- Needed: 200,000 a year, for the drive wheel of a robot vacuum. The gear turns the wheel's axle.
- Datum: the face of a 7 mm collar on the axle; distances run from there toward the axle's tail.
- Axle seat: steel, straight knurl with a mean diameter of 5.05 mm and crests 0.15 mm higher, from 0 to 7.4 mm. The gear goes on from the tail, up to the collar.
- Mating pinion: acetal, 12 teeth, module 0.7, 20°, shift +0.3, axis 16.45 mm away, teeth from 0.2 to 8.1 mm. A wheel of 12.6 mm radius on the same axis starts at 8.1 mm.
- Room: 13.3 mm radius.
- Torque: 0.13 N m at 133 rpm, both ways; 0.35 N m for a few seconds.
- Closed case with light grease.

Twice 16.45 mm over module 0.7 is 47 teeth, so this gear has 35, with a shift of -0.3 to suit the pinion. Its tip radius is 12.74 mm, inside the 13.3 mm allowed.

The hard place is the bore. At slip the knurl passes 0.35 N m / 2.5 mm = 140 N into the plastic, and the press fit keeps the hub stretched. Glass-filled nylon creeps less there than a plain grade, and can still be moulded with finished teeth. The bore is 5.0 mm, with a 2.2 mm hub wall round it and a 0.3 mm chamfer on the side that goes on first.

The 7.4 mm width uses the whole seat and stays 0.7 mm off the neighbouring wheel. A solid disc of that width would shrink unevenly, so both faces are recessed by 2.7 mm. The 2 mm web left in the middle supports the tooth rim evenly.

The part in FreeCAD (millimetres):

```python
"""Output gear."""

from math import acos, cos, degrees, pi, radians, sin, tan
import FreeCAD as App
import Part
from FreeCAD import Vector

FAR = 200                               # a cut that runs right through
STAGES = [(0.5, 13, 49, 0.3), (0.5, 16, 49, 0.2), (0.7, 18, 34, 0), (0.7, 12, 35, 0.3)]
PRESSURE_ANGLE, BACKLASH = 20, 0.05
OUTPUT_Y = (-7.6, -15)
GEAR_WEB = 1.8
GEAR_RIM = 1.4
GEAR_LEAD_IN = 0.3
JOURNAL_D = 5


def polar(radius, angle):
    return Vector(radius * cos(radians(angle)), radius * sin(radians(angle)), 0)


def line(start, end):
    return Part.LineSegment(start, end).toShape()


def arc(start, middle, end):
    return Part.Arc(start, middle, end).toShape()


def turned(corners):
    """A half section through corners (radius, z) or (radius, z, fillet), revolved about Z."""
    points, joints = [Vector(c[0], 0, c[1]) for c in corners], []
    for k, corner in enumerate(corners):
        a = (points[k] - points[k - 1]).normalize()
        b = (points[(k + 1) % len(points)] - points[k]).normalize()
        bend = a.getAngle(b)
        radius = corner[2] if len(corner) > 2 else 0
        reach = radius * tan(bend / 2)
        middle = points[k] + (b - a).normalize() * (radius * (1 / cos(bend / 2) - 1))
        joints.append((points[k] - a * reach, middle, points[k] + b * reach))
    edges = []
    for before, (start, middle, end) in zip(joints[-1:] + joints, joints):
        edges.append(line(before[2], start))
        if (end - start).Length > 1e-6:
            edges.append(arc(start, middle, end))
    return Part.Face(Part.Wire(edges)).revolve(Vector(0, 0, 0), Vector(0, 0, 1), 360)


def teeth(module, count, shift):
    """An involute gear's outline, with a tooth on +x."""
    angle, pitch = radians(PRESSURE_ANGLE), module * count / 2
    base, tip, root = pitch * cos(angle), pitch + module * (1 + shift), pitch - module * (1.25 - shift)
    foot, edges = root + module / 4, []
    low = max(base, foot)
    middle = (low + tip) / 2

    def involute(a):
        return tan(a) - a

    def half(r):
        return degrees((pi / 2 + 2 * shift * tan(angle)) / count - BACKLASH / (2 * pitch)
                       + involute(angle) - involute(acos(min(base / r, 1))))

    def at(r, way, tooth):
        return polar(r, 360 * tooth / count + way * half(r))

    for k in range(count):
        if low > foot:
            edges.append(line(at(foot, -1, k), at(low, -1, k)))
        edges.append(arc(at(low, -1, k), at(middle, -1, k), at(tip, -1, k)))
        edges.append(line(at(tip, -1, k), at(tip, 1, k)))
        edges.append(arc(at(tip, 1, k), at(middle, 1, k), at(low, 1, k)))
        if low > foot:
            edges.append(line(at(low, 1, k), at(foot, 1, k)))
        edges.append(arc(at(foot, 1, k), at(root, 0, k + 0.5), at(foot, -1, k + 1)))
    return Part.Face(Part.Wire(edges))


def root_radius(module, count, shift):
    return module * (count / 2 - 1.25 + shift)


module, _, count, shift = STAGES[3]
width, hub, rim = OUTPUT_Y[0] - OUTPUT_Y[1], JOURNAL_D / 2 + 2.2, root_radius(module, count, -shift) - GEAR_RIM
deep = (width - GEAR_WEB - 0.2) / 2

gear = teeth(module, count, -shift).extrude(Vector(0, 0, width))
for face, floor in ((0, deep), (width, width - deep)):
    gear = gear.cut(turned([(hub, face), (rim, face), (rim - 0.2, floor, 0.6), (hub + 0.2, floor, 0.6)]))
gear = gear.cut(Part.makeCylinder(JOURNAL_D / 2, FAR, Vector(0, 0, -FAR / 2)))
# The 45 degree chamfer at the mouth of the hole
gear = gear.cut(Part.makeCone(JOURNAL_D / 2 + GEAR_LEAD_IN, JOURNAL_D / 2, GEAR_LEAD_IN))

result = gear
Part.show(result)
```
